A battery slides down along an upright rail on a walking machine's back. It must lock by itself at the bottom, and come free under a thumb.

Heights are from the top of the seated battery; depths from the rail's outer face, along which it slides.

- The rail is 10 mm thick. It has a window 16.8 mm wide, from just below 0 to 16.2 mm up. Below that it is solid from -46 to -64 mm, where the lock can be fastened to its inner face.
- An M4 screw ends flush in that face at -55 mm.
- Some 14 mm are free behind the rail.
- The battery's top edge has a ridge that rises toward the rail by 15 degrees, from 0 at a depth of 5.5 mm to 1.4 mm beside the rail.
- Jolts lift the battery with 75 N, which must not open the lock.
- The thumb should need less than 15 N.
- 200 a year.

A spring arm with a nose does the whole job in one piece. PA12 bends far enough for that, and powder printing makes the undercut without a tool.

The arm lies on the rail's inner face, 16 mm wide and 3.2 mm thick, and is free from 48 mm below the battery's top. Its nose goes through the window and stands 5.5 mm proud. To free the battery its lower edge moves back by that much, 48 mm from the root. This strains the arm by 3 x 3.2 x 5.5 / (2 x 48^2) = 1.1% and takes about 11 N.

The nose slopes on top, so the descending battery pushes it aside. Its underside is undercut by 15 degrees like the ridge. A lifting force then points almost at the arm's root, but still bends the arm, as it acts 13 mm in front of it. Alone, the arm would let the nose back by 75 x 13 x 48^2 / (6 x 1700 x 43.7) = 5 mm, which is almost enough to open the lock.

The window's upper edge prevents that. The nose tips as it swings, and its top meets this edge after 1.2 mm. By then it has turned by 1.2 / 11 = 0.11 rad, or 6 degrees, which leaves 9 degrees of undercut, and the edge takes most of the load. The thumb tips the nose further, by 1.5 x 5.5 / 48 = 0.17 rad, or 10 degrees. This lifts its top by 11 x 0.17 = 1.9 mm, less some 0.6 mm by which the bent arm and the tilted nose sink, so it just touches the edge at the end of its way. Try on the first print that it still goes fully back, with less than 15 N. If it doesn't, file 0.3 mm off its top: a lift then turns it by 1.5 / 11 = 0.14 rad, or 8 degrees, and 7 degrees of undercut remain.

The foot is 24 mm wide, with two M3 screws on the rail's solid part. A 5 mm hole between them clears the M4 screw.

CAD program (FreeCAD, mm):

```python
"""Battery latch. A spring arm inside the back rail. The battery rides down its ramp; a thumb presses the nose back to free it.

The top of the seated battery is at z = 550, and the rail's outer face at y = 0; y points toward the battery."""

import FreeCAD as App
import Part
from FreeCAD import Vector
from math import acos, radians, sin, tan

CLEAR = {3: 3.4, 4: 4.5, 5: 5.5, 6: 6.6, 8: 9}  # ISO 273, medium
FRAME_Y = (75, 85)
RAIL_T = FRAME_Y[1] - FRAME_Y[0]
TEE_SCREWS = (275, 385, 495)
LATCH_W = 16
LATCH_T = 3.2
LATCH_ROOT = 502
LATCH_NOSE = (550.4, 565)
LATCH_PROUD = 5.5
LATCH_HOOK = 15


def corner(before, point, after, y):
    """Start, middle and end of the arc that rounds a corner (x, z, radius)."""
    a, p, b = [Vector(q[0], y, q[1]) for q in (before, point, after)]
    u, v = (a - p).normalize(), (b - p).normalize()
    half, r = acos(u.dot(v)) / 2, point[2]
    return p + u * (r / tan(half)), p + (u + v).normalize() * (r / sin(half) - r), p + v * (r / tan(half))


def outline(points, y):
    """A face at y, through rounded corners (x, z, radius)."""
    stops = [corner(points[k - 1], p, points[(k + 1) % len(points)], y) for k, p in enumerate(points)]
    edges = []
    for k, stop in enumerate(stops):
        edges.append(Part.Arc(*stop).toShape())
        edges.append(Part.LineSegment(stop[2], stops[(k + 1) % len(stops)][0]).toShape())
    return Part.Face(Part.Wire(edges))


def symmetric(*points):
    """All corners of an outline from those on the positive side of x."""
    return [*points, *[(-x, z, r) for x, z, r in points[::-1]]]


def prism(points, start, end):
    """Extrudes a polygon of (y, z) points along x."""
    corners = [Vector(start, y, z) for y, z in points]
    return Part.Face(Part.makePolygon(corners + corners[:1])).extrude(Vector(end - start, 0, 0))


def drill(spots, d, start, end):
    return [Part.makeCylinder(d / 2, end - start, Vector(x, start, z), Vector(0, 1, 0)) for x, z in spots]


LATCH_SCREWS = [(x, TEE_SCREWS[2]) for x in (-7.5, 7.5)]


def hook_rise(y):
    """The latch's nose and the ridge on the battery are undercut alike, so that a pull can't cam the latch out."""
    return (LATCH_PROUD - y) * tan(radians(LATCH_HOOK))


(low, top), h, back = LATCH_NOSE, LATCH_W / 2, -RAIL_T - LATCH_T

nose = outline([(-h, low, 3), (h, low, 3), (h, top, 3), (-h, top, 3)], -RAIL_T)
nose = nose.extrude(Vector(0, LATCH_PROUD + RAIL_T, 0))
nose = nose.cut(prism([(-0.5, top), (LATCH_PROUD, top), (LATCH_PROUD, low + 3)], -h, h))
nose = nose.cut(prism([(-RAIL_T, low), (LATCH_PROUD, low), (0, low + hook_rise(0)), (-RAIL_T, low + hook_rise(0))], -h, h))

arm = outline(symmetric((12, LATCH_ROOT - 14, 3), (12, LATCH_ROOT - 2, 1.5), (h, LATCH_ROOT, 2), (h, top, 3)), back)
arm = arm.extrude(Vector(0, LATCH_T, 0))
for hole in drill(LATCH_SCREWS, CLEAR[3], back, -RAIL_T):
    arm = arm.cut(hole)
for hole in drill([(0, TEE_SCREWS[2])], 5, back, -RAIL_T):  # clears the M4 screw in the rail
    arm = arm.cut(hole)

result = arm.fuse(nose).removeSplitter()
Part.show(result)
```
